The nose of a vehicle's plastic cover has an opening for controls and a camera, and this piece frames it. Heights are from the floor, distances ahead from the vehicle's middle. The cover's wall is 3 mm thick, bowed at 500 mm radius with its nose 400 mm ahead, and leans back 1.2°. Its opening is 237 mm wide and runs from the lower rim at 50 mm up to an arched top, 144.15 mm high in the middle and 12 mm lower at the sides, with corners of 12 mm radius. Inside it, the controls need a clear way 222 mm wide up to 111 mm. Above them a camera looks out through a flat window of 88 x 18 mm, centred at 127 mm, and its lenses reach 379 mm ahead. It's seen up close and painted to match; 400 a year.

A flat window suits a flat field better than a bowed wall, so I set the face back to 386 mm ahead. At the lower rim it meets the bowed wall just at the piece's edges, 118 mm out; as the wall leans back, the line where they meet runs in to 111 mm at the field's top, 124 mm high. Above, a scoop of 20 mm radius brings the surface forward again to the cover's line. The window spans 118 to 136 mm, so only its lowest 6 mm lie in the flat field and the rest in the scoop, where its slot gets up to 10 mm deep. Formed in one with the cover, that brow would be an undercut, which a simple forming tool can't release, and a mould with slides is too dear for 400 a year. I therefore make the frame a piece of its own, print it in resin and paint it with the cover. Alone it has no undercut from front to back, so a plain two-part mould without slides would release it too. For that its edges need some draft, and the brow, up to 18 mm thick, must be hollowed from behind, or its face sinks in as the plastic cools: get a price for such a mould before printing 400 a year.

The back lies at 380 mm, 1 mm clear of the lenses, which leaves 6 mm of thickness in the flat field. A 7 mm bar remains between the controls' opening and the window's slot. Behind the top edge a lip stands up 5 mm, follows the inside of the cover's wall and gives the adhesive its area. At each side 0.5 mm is left for adhesive to fill.

The model, in CadQuery:

```python
"""Fascia."""

import math
import cadquery as cq

BODY_NOSE = 400
BODY_BOW = 500
RIM_Z = 50
SHELL_T = 3
SHELL_DRAFT = 1.2  # degrees
FIELD_Y, FIELD_TOP, SCOOP_R = 386, 124, 20  # the flat field round the front recess, and its scooped brow
FASCIA_W, FASCIA_TOP, FASCIA_R, FASCIA_SAG, FASCIA_BACK, FASCIA_LIP = 236, 144, 12, 12, 380, 5
RECESS_W, RECESS_TOP, RECESS_R = 222, 111, 8
EYE_W = 88
EYE_H = 18
EYE_Z = 127
BOND = 0.15


def doorway(width, top, radius, sag=0):
    """An opening that reaches down to the floor; with sag, its top is bowed."""
    left, right = (-width / 2, top - sag), (width / 2, top - sag)
    way = (
        cq.Workplane("XZ", origin=(0, -FASCIA_BACK, 0))
        .moveTo(*left)
        .lineTo(left[0], 0)
        .lineTo(right[0], 0)
        .lineTo(*right)
    )
    if sag:
        way = way.threePointArc((0, top), left)
    return way.close().extrude(40).edges("|Y").fillet(radius)


height = FASCIA_TOP + FASCIA_LIP - RIM_Z
lean = height * math.tan(math.radians(SHELL_DRAFT))


def layer(inset, share, top):
    """A piece of the bowed front, cut to a doorway's outline."""
    cone = cq.Solid.makeCone(
        BODY_BOW - inset,
        BODY_BOW - inset - lean,
        height,
        pnt=cq.Vector(0, BODY_BOW - BODY_NOSE, RIM_Z),
        dir=cq.Vector(0, 0, 1),
    )
    outline = doorway(share * FASCIA_W, top, FASCIA_R, share**2 * FASCIA_SAG)
    return cq.Workplane(obj=cone).intersect(outline)


face = layer(0, 1, FASCIA_TOP)
glue_lip = layer(SHELL_T + 2 * BOND, 0.75, FASCIA_TOP + FASCIA_LIP)

scoop = (
    cq.Workplane("YZ")
    .center(-FIELD_Y - 40, 0)
    .rect(80, 2 * (FIELD_TOP + SCOOP_R))
    .extrude(FASCIA_W, both=True)
    .edges("|X")
    .fillet(SCOOP_R)
)

eye = (
    cq.Workplane("XZ", origin=(0, -FASCIA_BACK, 0))
    .center(0, EYE_Z)
    .slot2D(EYE_W, EYE_H)
    .extrude(40)
)

result = (
    face.union(glue_lip)
    .cut(scoop)
    .cut(doorway(RECESS_W, RECESS_TOP, RECESS_R))
    .cut(eye)
)
```
